Leaves and coarse dirt collect in this frame, which nests in a fine filter and lifts out of a pool cleaner with it; 30,000 a year.

Datum: centre of the fine filter's top edge; forward is toward the nose.
- Fine filter: rim 200 × 112, corner radius 14; inside 196 × 108 at the top, walls leaning 1.5° and lined with 0.3 mesh; floor 114 down.
- An inlet collar, 125.5 × 31.5 at its foot, stands on that floor, centred 19 forward, and ends 96 down.
- A rubber flap, 126 × 35 × 1, must close the inlet by its own weight. Three 2.9 mm screws with washers 3.2 × 9 × 0.8 hold it, 31 forward, at the middle and 45 to each side; its holes are 5.6.
- Leaves 100 long must pass.
- Mesh: a 180 µm polyester sleeve, 0.3 thick, fitted afterwards.
- Content: at least 1.5 litres, 15 N.
- A clipped cover presses on the rim from above. Owners must be able to pull the frame out by hand.

The frame should hold as much as the fine filter allows, so I keep 2.2 mm between its wall and the mesh outside and give it the same 1.5° lean. That leaves about 1.85 litres.

It hangs on the fine filter by a flange, 2 mm thick, which the cover clamps. Two tabs widen it for the fingers.

A throat in the floor fits over the inlet collar with about 0.1 mm of play. As the collar stands off-centre, the frame goes in one way round only. The throat ends 86 mm down in a flat seat with an opening of 116 by 21 mm, enough for the leaves. Three collars, 5.4 mm across and 0.8 mm high, take the flap's screws and washers, so the rubber is pinched under the washers by only 0.2 mm.

Twelve windows, 84 mm high, open the sides, with bars left between them to carry 15 N and the mesh. PP suits: it stands chlorine, it is tough, and the polyester sleeve can be welded into it.

The model, in CadQuery:

```python
"""Main filter. The brief's datum lies at (0, -36, 152) here; forward is -y, and z points up."""

import math
import cadquery as cq

DRAFT = 1.0
SMALL_PILOT = 2.3
FLAP_COLLAR = 5.4
INLET_Y = -55
INLET_W = 120
INLET_L = 26
INLET_TOP = 36
BASKET_Y, BASKET_W, BASKET_L, BASKET_R, BASKET_Z, BASKET_TOP = -36, 100, 56, 14, INLET_TOP, 152
BASKET_WALL = 2
BASKET_DRAFT = 1.5
NEST = 4.5
MESH_T = 0.3
MESH_Z = (48, 140)
THROAT_Z, FLAP_SEAT, FLAP_SCREWS, FLAP_SCREW_Y = 66, 66.8, (-45, 0, 45), INLET_Y - 12


def lean(height, angle=DRAFT):
    return abs(height) * math.tan(math.radians(angle))


def pad(u, v, half_u, half_v, start, end, r, draft=DRAFT):
    """A drafted block: it has its sizes at start, and narrows toward end."""
    less = lean(end - start, draft)
    first = cq.Sketch().rect(2 * half_u, 2 * half_v).vertices().fillet(r)
    last = cq.Sketch().rect(2 * (half_u - less), 2 * (half_v - less)).vertices().fillet(r - less)
    return (
        cq.Workplane("XY", origin=(u, v, start))
        .placeSketch(first, last.moved(cq.Location(cq.Vector(0, 0, end - start))))
        .loft(ruled=True)
    )


def basket(inset, low, high=BASKET_TOP):
    inset += (BASKET_TOP - high) * lean(1, BASKET_DRAFT)
    return pad(0, BASKET_Y, BASKET_W - inset, BASKET_L - inset, high, low, BASKET_R - inset, BASKET_DRAFT)


def filter_frame(inset):
    floor = BASKET_Z + inset
    mesh_mid = sum(MESH_Z) / 2
    long_sides = (
        cq.Workplane("XZ", origin=(0, 100, mesh_mid))
        .rarray(42, 1, 4, 1)
        .rect(37, 84)
        .extrude(200)
        .edges("|Y")
        .fillet(3)
    )
    short_sides = (
        cq.Workplane("YZ", origin=(-110, BASKET_Y, mesh_mid))
        .rarray(41, 1, 2, 1)
        .rect(36, 84)
        .extrude(220)
        .edges("|X")
        .fillet(3)
    )
    return (
        basket(inset, floor)
        .union(pad(0, BASKET_Y, BASKET_W, BASKET_L, BASKET_TOP, BASKET_TOP + BASKET_WALL, BASKET_R))  # the cover's clips draw it down on the fine frame
        .union(pad(0, BASKET_Y, BASKET_W + 4.6, 13, BASKET_TOP, BASKET_TOP + BASKET_WALL, 4))  # finger tabs
        .cut(basket(inset + BASKET_WALL + MESH_T, floor + BASKET_WALL))
        .cut(basket(inset + BASKET_WALL, MESH_Z[0], BASKET_TOP + 3))
        .cut(long_sides)
        .cut(short_sides)
    )


floor = BASKET_Z + NEST
throat = (
    cq.Workplane("XY", origin=(0, INLET_Y + 3, THROAT_Z - 3))
    .rect(INLET_W - 4, INLET_L - 5)
    .extrude(4)
    .edges("|Z")
    .fillet(6)
)
frame = (
    filter_frame(NEST)
    .union(pad(0, INLET_Y, INLET_W / 2 + 4.8, INLET_L / 2 + 4.8, floor + 1, THROAT_Z, 10.8))
    .cut(pad(0, INLET_Y, INLET_W / 2 + 2.8, INLET_L / 2 + 2.8, floor, THROAT_Z - BASKET_WALL, 8.8))
    .cut(throat)
)

screws = [(x, FLAP_SCREW_Y) for x in FLAP_SCREWS]
for x in FLAP_SCREWS:
    frame = frame.union(pad(x, FLAP_SCREW_Y - 0.7, 2.8, 3.5, THROAT_Z - 1, THROAT_Z - 7.6, 1))
collars = (
    cq.Workplane("XY", origin=(0, 0, THROAT_Z))
    .pushPoints(screws)
    .circle(FLAP_COLLAR / 2)
    .extrude(FLAP_SEAT - THROAT_Z, taper=DRAFT)
)
pilots = (
    cq.Workplane("XY", origin=(0, 0, FLAP_SEAT))
    .pushPoints(screws)
    .circle(SMALL_PILOT / 2)
    .extrude(-6.6)
)

result = frame.union(collars).cut(pilots)
```
